- Inside a dry drive, this piece joins an end cap to a strain-wave gear and a motor, and holds the output bearing in. 200 a year.
- Datum: the cap's face, heights toward the motor. Room: a Ø72 bore.
- Angles: from the sensor, anticlockwise as seen from the motor.
- Cap: eight M3 threads (±36°, ±72°, ±108°, ±144°) and two Ø2.5 dowels (90°, 180°) on a 65.5 mm circle. The bearing's outer ring, Ø60, stands out 2 mm, with a 0.3 mm shim on it.
- Turning inside: a Ø50.7 code ring from 5.5 to 11.5 mm, then a Ø44 gear cup.
- Fixed gear ring: Ø60 × 6.5, from 22.5 mm up, twelve M3 holes on a 54 mm circle.
- Motor: seats at 26 mm, four M3 screws (±54°, ±126°) on the 65.5 mm circle. Its Ø60 recess, 5 mm deep, centres on the gear ring.
- Sensor board: 31 × 8 mm, two M2 screws 25 mm apart. Its 0.9 mm chip faces the code ring across 0.4 mm. A plug and a cable lead toward the motor.
- Loads: 7.1 kN pushes the bearing away from the cap; 30 N m tips it, and 110 N m in a 3 g jolt; gear torque is 52 N m.

Bearing ring, gear ring and motor must share an axis, so one turned sleeve of 6061-T6 carries all three. It stays bare because the drive is dry.

It is Ø71 × 26. The first bore, Ø60 × 2.3, centres on the bearing's outer ring, and its ledge holds that ring through the shim. The 7.1 kN then pulls on eight M3 screws, 0.9 kN each. The jolt adds up to 1.0 kN, so the worst screw bears 1.9 kN, below the 3 kN to which a class 10.9 M3 is tightened. Deep counterbores leave 4 mm under their heads, so short screws do.

The bore is Ø52.5 round the code ring. Beyond 13 mm it narrows to Ø47, which gives the gear ring's twelve threads their metal. A Ø60 seat 3.5 mm deep centres that ring and leaves 3 mm of it standing out.

A flat milled 26.65 mm from the axis sets the sensor's 0.4 mm gap. The window behind it is 20 mm long, so only the board's ends touch metal. A side channel takes the cable.

The part in build123d (millimetres):

```python
"""Gear housing. Its z = 0 is the cap's face that it sits on; names in _AT count from the cap's outer face, 20.5 mm (GEAR_AT) below."""

import math
from dataclasses import dataclass
from build123d import *

DOWEL_D = 3
DOWEL_SEAT = 5.5
GEAR_DOWEL_D = 2.5  # it only clocks the gear housing, and leaves 1.5 of wall to the bearing's seat
DOWEL_SLIP = 0.03
ROLLER_D = 60
ROLLER_W = 10
ROLLER_AT = 12.5
ROLLER_PROUD = 2  # its outer ring pilots the gear housing
SHIM_T = 0.3
RETAINER_T = 2.5
RETAINER_SUNK = 2
CODE_D = 50.7
CODE_W = 6
CODE_AT = 26
CODE_ROOM_D = 52.5
HEAD_W = 8
HEAD_PITCH = 25
HEAD_CHIP_T = 0.9
HEAD_GAP = 0.4
HEAD_SEAT_W, HEAD_WINDOW_L, HEAD_BAY_W, HEAD_BAY_L = 9, 20, 11, 12  # its seat in the gear housing, the window that keeps its tracks and vias off the metal, and the bay for its plug
FLEX_L = 26.5
SPLINE_D, SPLINE_T, SPLINE_PCD, SPLINE_CLOCK, SPLINE_PROUD = 60, 6.5, 54, 15, 3
DRIVE_D, CUP_ROOM_D, GEAR_FOOT_T = 71, 47, 4
DRIVE_PCD = (DRIVE_D + SPLINE_D) / 2  # the screws of gear housing and motor stand in the middle of the rim
GEAR_ANGLES, MOTOR_ANGLES = (36, 72, 108, 144), (54, 126)  # of their screws, to both sides of the read head
CHANNEL_D, CHANNEL_R = 13, 37.5  # way for the read head's cable
PCB_T = 1.6
SHIM_AT = ROLLER_AT + ROLLER_W
RETAINER_AT = SHIM_AT - RETAINER_SUNK
GEAR_AT = SHIM_AT - ROLLER_PROUD
FLEX_AT = RETAINER_AT + RETAINER_T
HEAD_AT, HEAD_X = CODE_AT + CODE_W / 2, CODE_D / 2 + HEAD_GAP + HEAD_CHIP_T
SPLINE_AT = FLEX_AT + FLEX_L - SPLINE_T
SHIELD_AT = SPLINE_AT + SPLINE_T - SPLINE_PROUD
GEAR_L = SHIELD_AT - GEAR_AT
UP, DOWN = (0, 0, 1), (0, 0, -1)
UNDER_FACE = (Align.CENTER, Align.CENTER, Align.MAX)
COARSE = {2: 0.4, 2.5: 0.45, 3: 0.5, 4: 0.7, 5: 0.8, 6: 1}
CLEARANCE = {2: 2.4, 2.5: 2.9, 3: 3.4, 4: 4.5, 5: 5.5, 6: 6.6}
SUNK_HEAD, SUNK_BY = 2.24, 0.1  # ISO 10642: head over thread, and how far it lies under the face
DRILL_POINT = 140


@dataclass(frozen=True)
class Holes:
    """Like holes: their mouths, the way these look, the drill, and what follows it."""

    name: str
    mouths: list
    way: tuple
    d: float
    depth: float
    blind: bool = False
    finish_d: float = 0  # of the tap or reamer
    finish_depth: float = 0
    pitch: float = 0  # 0 for a reamed hole
    counterbore: tuple = ()
    countersink: float = 0


def circle(pcd, count, z=0, first=0):
    angles = [math.radians(first + 360 * k / count) for k in range(count)]
    return [(pcd / 2 * math.cos(a), pcd / 2 * math.sin(a), z) for a in angles]


def mirrored(pcd, angles, z=0):
    return [p for side in (1, -1) for angle in angles for p in circle(pcd, 1, z, side * angle)]


def tapped(name, mouths, way, size, depth, blind=True):
    pitch = COARSE[size]
    return Holes(name, mouths, way, round(size - pitch, 2), depth + 2 * pitch * blind, blind, size, depth, pitch)


def reamed(name, mouths, way, depth, blind=True, d=DOWEL_D, play=0):
    return Holes(name, mouths, way, d - 0.2, depth + 0.6 * blind, blind, d + play, depth)


def passing(name, mouths, way, size, depth, counterbore=(), sunk=False):
    return Holes(name, mouths, way, CLEARANCE[size], depth, counterbore=counterbore, countersink=sunk * (SUNK_HEAD * size + 2 * SUNK_BY))


def drill(holes):
    """Cuts a set of holes into the part that is being built."""
    r = holes.d / 2
    with Locations(*[Plane(mouth, z_dir=holes.way) for mouth in holes.mouths]):
        Cylinder(r, holes.depth, align=UNDER_FACE, mode=Mode.SUBTRACT)
        if holes.finish_d:
            Cylinder(holes.finish_d / 2, holes.finish_depth, align=UNDER_FACE, mode=Mode.SUBTRACT)
        if holes.counterbore:
            Cylinder(holes.counterbore[0] / 2, holes.counterbore[1], align=UNDER_FACE, mode=Mode.SUBTRACT)
        if holes.countersink:
            Cone(0, holes.countersink / 2, holes.countersink / 2, align=UNDER_FACE, mode=Mode.SUBTRACT)
        if holes.blind:
            with Locations((0, 0, -holes.depth)):
                Cone(0, r, r / math.tan(math.radians(DRILL_POINT / 2)), align=UNDER_FACE, mode=Mode.SUBTRACT)


@dataclass(frozen=True)
class Turned:
    """Half section of a round piece. Outside and inside run upward as (diameter, z) or (diameter, z, corner radius); a groove is (from diameter, to diameter, z, width)."""

    outside: list
    inside: list = ()
    grooves: list = ()


def half_section(piece):
    inside = piece.inside or [(0, piece.outside[0][1]), (0, piece.outside[-1][1])]
    corners = list(dict.fromkeys([*piece.outside, *reversed(inside)]))
    with BuildSketch(Plane.XZ) as sketch:
        Polygon(*[(c[0] / 2, c[1]) for c in corners], align=None)
        for d, z, radius in (c for c in corners if len(c) == 3):
            fillet(sketch.vertices().sort_by_distance((d / 2, z, 0))[0], radius)
        for mouth, root, z, width in piece.grooves:
            with Locations((min(mouth, root) / 2, z)):
                Rectangle(abs(mouth - root) / 2, width, align=Align.MIN, mode=Mode.SUBTRACT)
    return sketch.sketch


def land(d, z0, z1, below=0, above=0):
    """An outside diameter from z0 to z1, with a chamfer at either end."""
    return [*[(d - 2 * below, z0)] * bool(below), (d, z0 + below), (d, z1 - above), *[(d - 2 * above, z1)] * bool(above)]


def bore(d, z0, z1, below=0, above=0):
    """An inside diameter from z0 to z1, with a chamfer at either end."""
    return [(2 * d - x, z) for x, z in land(d, z0, z1, below, above)]


GEAR_DOWELS = reamed("gear housing dowels", [p for angle in (90, 180) for p in circle(DRIVE_PCD, 1, GEAR_AT, angle)], UP, DOWEL_SEAT, d=GEAR_DOWEL_D)


def cut_lead_channel():
    with Locations((CHANNEL_R, 0)):
        Hole(CHANNEL_D / 2)


SPLINE_SEAT, HEAD_SEAT = SPLINE_AT - GEAR_AT, HEAD_AT - GEAR_AT
GEAR_HOUSING = Turned(
    land(DRIVE_D, 0, GEAR_L, 0.3, 0.3),
    [
        *bore(ROLLER_D, 0, ROLLER_PROUD + SHIM_T, below=0.3),
        *bore(CODE_ROOM_D, ROLLER_PROUD + SHIM_T, HEAD_SEAT + HEAD_SEAT_W / 2),
        *bore(CUP_ROOM_D, HEAD_SEAT + HEAD_SEAT_W / 2, SPLINE_SEAT),
        *bore(SPLINE_D, SPLINE_SEAT, GEAR_L, above=0.3),
    ],
)
GEAR_SCREWS = passing("cap screws", mirrored(DRIVE_PCD, GEAR_ANGLES, GEAR_L), UP, 3, GEAR_L, (6.5, GEAR_L - GEAR_FOOT_T))
HEAD_THREADS = tapped("read head screws", [(HEAD_X, side * HEAD_PITCH / 2, HEAD_SEAT) for side in (-1, 1)], (1, 0, 0), 2, 4.5, blind=False)
GEAR_LOCATOR = reamed("dowels", [(x, y, 0) for x, y, _ in GEAR_DOWELS.mouths], DOWN, 3, d=GEAR_DOWEL_D, play=DOWEL_SLIP)
SPLINE_THREADS = tapped("circular spline screws", circle(SPLINE_PCD, 12, SPLINE_SEAT, SPLINE_CLOCK), UP, 3, 6.5)
MOTOR_THREADS = tapped("motor screws", mirrored(DRIVE_PCD, MOTOR_ANGLES, GEAR_L), UP, 3, 10.5)

with BuildPart() as housing:
    revolve(half_section(GEAR_HOUSING), Axis.Z)
    drill(GEAR_SCREWS)
    drill(GEAR_LOCATOR)
    drill(SPLINE_THREADS)
    drill(MOTOR_THREADS)
    cut_lead_channel()
    with Locations((HEAD_X, 0, HEAD_SEAT)):
        Box(DRIVE_D, DRIVE_D, HEAD_SEAT_W, align=(Align.MIN, Align.CENTER, Align.CENTER), mode=Mode.SUBTRACT)
    with BuildSketch(Plane.YZ), Locations((0, HEAD_SEAT)):
        SlotOverall(HEAD_WINDOW_L, HEAD_W)
    extrude(amount=DRIVE_D, mode=Mode.SUBTRACT)
    with BuildSketch(Plane.YZ.offset(HEAD_X + PCB_T)), Locations((0, HEAD_SEAT + HEAD_BAY_L / 2)):
        RectangleRounded(HEAD_BAY_W, HEAD_BAY_L, HEAD_W / 2)
    extrude(amount=DRIVE_D, mode=Mode.SUBTRACT)
    drill(HEAD_THREADS)

result = housing.part
```
